Link between elbow and wrist of a six-axis welding arm. The elbow axis is x; the link runs toward -y; the torch cable passes on the +z side.
- Elbow: a flange at x = 81.5 with a spigot of 95.97 mm diameter, 12 long, and twelve radial M4 threads 5.75 from its shoulder, every 30 degrees from 15 (from z toward -y), but the first 5 degrees off pitch, at 20. Rubber rings cover the screws on a 106 mm diameter, 11.5 wide. The elbow housing begins at x = 82.
- Wrist: a housing port facing the link at y = -320.5, bore 69, 11.5 deep, with eight radial M3 screws 4.75 from its end, every 45 degrees from 22.5 (from x toward -z), but the first 5 degrees off pitch, at 27.5.
- Cable post: M10, at y = -120, plus a strap 16 wide, inner radius 33.5, with M4 screws at 25 and -30 degrees from x toward z.
- Leads with 8 mm plugs pass inside.
- Elbow peak torque: 217 N m. Spatter and dust outside.
- 300 a year.

The link must turn a corner from the elbow's x axis to the wrist's y axis, stay hollow for the leads and take 217 N m. A cored sand casting in A356 makes that in one piece, with only the seats machined.

Oval sections shrink from 111 mm at the elbow to a 61 mm tube with a 4 mm wall. Even with the full torque there, the stress is 217,000 / 9,585 mm³ = 23 MPa.

The elbow end is a socket with a 96 mm bore and twelve countersunk holes under the rubber rings. The wrist end is a spigot whose wall is 7.5 mm, because the M3 screws thread into it.

At y = -120 the outside is milled to a round seat for the strap. Inside, a boss gives the post 15.5 mm of M10 thread, which the wall alone could not. A shallow crease runs along the outside.

The model, in CadQuery:

```python
"""Forearm."""

import math
import cadquery as cq

ELBOW_OFFSET = 155
FOREARM = 380
WRIST_OFFSET = 110
SEAM_GAP = 0.5
LARGE_END, LARGE_WALL = 73, 4
LARGE_NECK, LARGE_NECK_L, LARGE_SPIGOT = 53, 11.5, 48
LARGE_SEAM_M, LARGE_SEAM_N = 4, 12
SMALL_END = 50
SMALL_NECK_L, SMALL_SPIGOT = 9.5, 34.5
SMALL_SEAM_M, SMALL_SEAM_N = 3, 8
LEAD_IN = 0.5
SLIDE = 0.015
OFF_PITCH = 5  # one screw of each circle stands so many degrees off its pitch, so that the pieces go together in one way only
LARGE_SPIGOT_L = LARGE_NECK_L + 0.5
SMALL_SPIGOT_L = SMALL_NECK_L + 0.5
FOREARM_NECK = ELBOW_OFFSET - LARGE_END - SEAM_GAP
FOREARM_END = FOREARM - (WRIST_OFFSET - SMALL_END - SEAM_GAP)
ELBOW_X = FOREARM_NECK - LARGE_NECK_L
FOREARM_ROWS = (  # outer edge (x, y), inner edge (x, y), half height
    ((ELBOW_X, 55.5), (ELBOW_X, -55.5), 55.5), ((52, 55), (63, -56), 55.5), ((28, 49), (55, -58), 54), ((3, 33), (48, -63), 50), ((-17, 7), (42, -71), 45),
    ((-29, -28), (37, -82), 39), ((-32, -70), (34, -98), 34.5), ((-32, -115), (32, -125), 32), ((-32, -165), (32, -165), 32), ((-31, -215), (31, -215), 31),
    ((-30.5, -260), (30.5, -260), 30.5), ((-32, -292), (32, -292), 32), ((-36, -310), (36, -310), 36), ((-40, -FOREARM_END), (40, -FOREARM_END), 40))
CREASE_X, CREASE_W, CREASE_DEEP = -12, 2, 0.6  # the line that runs along the forearm and round the elbow
SADDLE_Y = -120
SADDLE_R = 33.5
SADDLE_W = 16
SADDLE_SCREWS = (25, -30)
CABLE_POST_D = 10
CABLE_POST_FOOT = 18
CABLE_POST_BOSS = 20
CLEAR = {2.5: 2.9, 3: 3.4, 4: 4.5, 5: 5.5, 6: 6.6, 8: 9, 10: 11}
SUNK_HEAD = 2.24
SUNK_BELOW = 0.2

WRIST_END = cq.Plane((0, -FOREARM_END, 0), (0, 0, 1), (0, 1, 0))
ELBOW_END = cq.Plane((FOREARM_NECK, 0, 0), (0, 0, 1), (1, 0, 0))


def polar(radius, angle):
    return radius * math.cos(math.radians(angle)), radius * math.sin(math.radians(angle))


def turned(*points):
    """A solid turned about Z from (radius, z) points."""
    return cq.Workplane("XZ").polyline(points).close().revolve(360, (0, 0, 0), (0, 1, 0)).val()


def keyed_angles(count, start):
    return [start + 360 * k / count + OFF_PITCH * (k == 0) for k in range(count)]


def seam_places(radius, neck_l, count):
    """The radial screws of a seam, about a neck whose end lies on z = 0 and which runs on toward -z."""
    return [cq.Location(cq.Plane((*polar(radius, a), -neck_l / 2), (0, 0, 1), (*polar(1, a), 0)))
            for a in keyed_angles(count, 180 / count)]


def holes(places, d, depth):
    """Holes that go in against each place's z."""
    tool = cq.Workplane("XY").circle(d / 2).extrude(-depth).val()
    return cq.Compound.makeCompound([tool.moved(place) for place in places])


def sunk_holes(places, d, depth):
    """Clearance holes for ISO 10642 screws, whose heads lie just under the face."""
    r, mouth = CLEAR[d] / 2, SUNK_HEAD * d / 2 + SUNK_BELOW
    tool = turned((0, -depth), (r, -depth), (r, r - mouth), (mouth + 0.5, 0.5), (0, 0.5))
    return cq.Compound.makeCompound([tool.moved(place) for place in places])


def forearm_body(less=0.0, first=None, last=None):
    """The sweep through oval sections from the elbow to the wrist, a wall further in; first and last narrow its ends to these radii."""
    faces = []
    for up in (cq.Vector(0, 0, 1), cq.Vector(0, 0, -1)):
        arches = []
        for k, (outer, inner, high) in enumerate(FOREARM_ROWS):
            across = cq.Vector(*inner) - cq.Vector(*outer)
            middle = (cq.Vector(*inner) + cq.Vector(*outer)) * 0.5
            wide, high = across.Length / 2 - less, high - less
            if first and k == 0:
                wide = high = first
            if last and k >= len(FOREARM_ROWS) - 3:
                wide = high = last
            points = [middle + across.normalized() * polar(wide, a)[0] + up * polar(high, a)[1] for a in range(0, 181, 15)]
            rise = up * (high * math.radians(15))
            arch = cq.Edge.makeSpline(points, tangents=[rise, rise * -1], parameters=list(range(len(points))), scale=False)
            arches.append(cq.Wire.assembleEdges([arch]))
        faces += [face for face in cq.Solid.makeLoft(arches).Faces() if face.geomType() != "PLANE"]
    rims = [edge for face in faces for edge in face.Edges()]
    ends = [[e for e in rims if abs(e.Center().x - ELBOW_X) < 0.01],
            [e for e in rims if abs(e.Center().y + FOREARM_END) < 0.01]]
    caps = [cq.Face.makeFromWires(cq.Wire.assembleEdges(end)) for end in ends]
    return cq.Workplane(obj=cq.Solid.makeSolid(cq.Shell.makeShell(faces + caps)))


def forearm_room(past=0.0):
    elbow = cq.Workplane(ELBOW_END).workplane(offset=past).circle(LARGE_SPIGOT - 2).extrude(-(LARGE_NECK_L + past + 1))
    wrist = cq.Workplane(WRIST_END).workplane(offset=1).circle(SMALL_SPIGOT - 7.5).extrude(-(SMALL_SPIGOT_L + past + 1))
    boss = cq.Solid.makeCone(CABLE_POST_BOSS / 2, CABLE_POST_BOSS / 2 + 2, SADDLE_R - CABLE_POST_FOOT,
                             cq.Vector(0, SADDLE_Y, CABLE_POST_FOOT), cq.Vector(0, 0, 1))
    return forearm_body(LARGE_WALL, LARGE_SPIGOT - 3.5, SMALL_SPIGOT - 7).union(elbow).union(wrist).cut(boss)


def forearm_skin():
    # round seat of the saddle
    seat = cq.Workplane("XZ", origin=(0, SADDLE_Y, 0)).circle(SADDLE_R).extrude(SADDLE_W / 2, both=True)
    long = FOREARM_END + SADDLE_Y - 30
    crease = (
        cq.Workplane("XY")
        .box(CREASE_W, long, 150)
        .translate((CREASE_X, SADDLE_Y - SADDLE_W - long / 2, 0))
        .union(cq.Workplane("XY").box(CREASE_W, 200, 150).translate((CREASE_X, SADDLE_Y + SADDLE_W + 100, 0)))
        .cut(forearm_body(CREASE_DEEP))
    )
    return forearm_body().union(seat).cut(crease)


def saddle_screw_places(radius):
    return [cq.Location(cq.Plane((polar(radius, a)[0], SADDLE_Y, polar(radius, a)[1]), (0, 1, 0), (polar(1, a)[0], 0, polar(1, a)[1])))
            for a in SADDLE_SCREWS]


elbow_place, wrist_place = cq.Location(ELBOW_END), cq.Location(WRIST_END)
quarter_turn = cq.Location((0, 0, 0), (0, 0, 1), 90)

neck = cq.Workplane(ELBOW_END).circle(LARGE_NECK).extrude(-LARGE_NECK_L)

# The male side of the wrist's seam
spigot = cq.Workplane(WRIST_END).circle(SMALL_SPIGOT - SLIDE).extrude(-SMALL_SPIGOT_L).faces("<Y").chamfer(LEAD_IN)

# The female side of the elbow's seam: a bore for the spigot, and the radial screw holes
deep = LARGE_SPIGOT_L + 1.5
bore = turned((0, 0), (LARGE_SPIGOT + LEAD_IN, 0), (LARGE_SPIGOT, -LEAD_IN), (LARGE_SPIGOT, -deep), (0, -deep)).moved(elbow_place)
neck_screws = [elbow_place * at for at in seam_places(LARGE_NECK, LARGE_NECK_L, LARGE_SEAM_N)]
forearm_threads = [wrist_place * quarter_turn * at for at in seam_places(SMALL_SPIGOT, SMALL_NECK_L, SMALL_SEAM_N)]

link = (
    forearm_skin()
    .union(neck)
    .union(spigot)
    .cut(forearm_room(1))
    .cut(bore)
    .cut(sunk_holes(neck_screws, LARGE_SEAM_M, LARGE_NECK - LARGE_SPIGOT + 1))
    .cut(holes(forearm_threads, SMALL_SEAM_M, 8.5))
    .cut(holes(saddle_screw_places(SADDLE_R), 4, 8))
    .cut(holes([cq.Location((0, SADDLE_Y, SADDLE_R))], CABLE_POST_D, SADDLE_R))
)

result = link
```
